The rear hatch of a robot's elbow housing needs a seal. In the joint plane, u runs up the slope and v to the left. The window's corners are (139, ±54), (96, ±93), (10, ±93) and (−28, ±91), rounded 40, 60, 60 and 16 mm. A 40 mm circular notch at (89, 72) bites about 2 mm into the left edge. The housing has a machined face all round, but at the lower edge it ends only 8 mm below the window, at u = −36. Eight M5 screws sit at (146, ±26), (112, ±87), (52, ±102) and (−8, ±100). The cast cover has a land of 8 mm diameter at each, which sets the gap to 1 mm. Nothing clamps the 200 mm along the lower edge. Washed daily, IP67, opened for service. 400 a year.

The lower edge decides the material. It is 200 mm long without a screw and offers only 8 mm of face, so the seal must work at low pressure on a narrow strip. I take closed-cell silicone sponge, 1.5 mm thick, squeezed to 1 mm by the cover's lands.

The band follows the window and is 13 mm wide. Along the bottom it is trimmed straight at u = −36, so it ends with the housing and leaves no lip to hold dirt. At the notch about 11 mm still lie on metal.

The lands pass through 8 mm holes. Some screws sit close to the band's edge, so a disc of 14.5 mm is added round each. That keeps about 3 mm of sponge all round every land, including the inside, where it stops water that follows the screw. Outline and holes are cut together on a steel-rule die, and the piece is cheap enough to renew at each service.

The model, in build123d:

```python
"""Hatch gasket. Trimmed along the sill, so that it ends with the housing's back"""

import math
from build123d import *

SPONGE = 1.5
LAND_D = {5: 8, 6: 10}
SPONGE_WEB = 3
SILL_EDGE = -28
SILL_LAND = 8
HATCH_WINDOW = [(139, 54, 40), (96, 93, 60), (10, 93, 60), (SILL_EDGE, 91, 16)]
Z = Vector(0, 0, 1)


def belt(circles, grow=0):
    """The face inside a belt laid anticlockwise round circles (x, y, radius); a negative radius is a hollow corner."""
    circles = [(Vector(x, y), r + grow) for x, y, r in circles]
    normals = []
    for (a, ra), (b, rb) in zip(circles, circles[1:] + circles[:1]):
        normals.append((b - a).normalized().rotate(Axis.Z, -math.degrees(math.acos((ra - rb) / (b - a).length))))
    edges = []
    for k, (centre, r) in enumerate(circles):
        ahead, ahead_r = circles[(k + 1) % len(circles)]
        start, end = centre + normals[k - 1] * r, centre + normals[k] * r
        edges += [Edge.make_tangent_arc(start, Z.cross(normals[k - 1]), end), Edge.make_line(end, ahead + normals[k] * ahead_r)]
    return Face(Wire(edges))


def corners(points):
    """The circles that round a polygon's corners (x, y, radius), for belt()."""
    circles = []
    for k, (x, y, r) in enumerate(points):
        here = Vector(x, y)
        back, ahead = [(Vector(*points[i % len(points)][:2]) - here).normalized() for i in (k - 1, k + 1)]
        centre = here + (back + ahead).normalized() * (abs(r) / math.sin(math.radians(back.get_angle(ahead)) / 2))
        circles.append((centre.X, centre.Y, r))
    return circles


def both_sides(half):
    """An outline from its upper half, listed from right to left."""
    return half + [(x, -y, r) for x, y, r in reversed(half)]


def disc(d, x=0, y=0):
    return Face(Wire.make_circle(d / 2, Plane((x, y, 0))))


def band(circles, outer, inner):
    """The strip between two offsets of an outline."""
    return Face(belt(circles, outer).outer_wire(), [belt(circles, inner).outer_wire()])


def spun(profile, axis=Z, origin=(0, 0, 0)):
    """A solid of revolution from (diameter, position) corners."""
    plane = Plane(origin, z_dir=axis)
    return Solid.revolve(Face(Wire.make_polygon([plane.from_local_coords((d / 2, 0, at)) for d, at in profile])), 360, Axis(origin, axis))


def rod(d, start, end, axis=Z, origin=(0, 0, 0), draft=0):
    return spun([(0, start), (d, start), (d - 2 * abs(end - start) * math.tan(math.radians(draft)), end), (0, end)], axis, origin)


def block(x0, x1, y0, y1, z0, z1):
    return Solid.make_box(abs(x1 - x0), abs(y1 - y0), abs(z1 - z0), Plane((min(x0, x1), min(y0, y1), min(z0, z1))))


def cut(*solids):
    add(list(solids), mode=Mode.SUBTRACT)


def keep(solid):
    add(solid, mode=Mode.INTERSECT)


def above_and_below(points):
    return [(x, way * z) for x, z in points for way in (1, -1)]


HATCH_OPENING = corners(both_sides(HATCH_WINDOW))
HATCH_HOLES = [(146, 26), (112, 87), (52, 102), (-8, 100)]


def sheet(face, thickness, holes=()):
    """A flat piece with round holes (x, y, diameter)."""
    with BuildPart() as flat:
        extrude(face, thickness, dir=Z)
        cut(*[rod(d, 0, thickness, origin=(x, y, 0)) for x, y, d in holes])
    return flat.part


def sized(points, d):
    return [(x, y, d) for x, y in points]


holes = above_and_below(HATCH_HOLES)
with BuildSketch() as outline:
    add(band(HATCH_OPENING, 13, 0))
    add([disc(LAND_D[5] + 2 * SPONGE_WEB + 0.5, u, v) for u, v in holes])
with BuildPart() as flat:
    add(sheet(outline.sketch.face(), SPONGE, sized(holes, LAND_D[5])))
    keep(block(SILL_EDGE - SILL_LAND, 200, -200, 200, 0, SPONGE))

result = flat.part
```
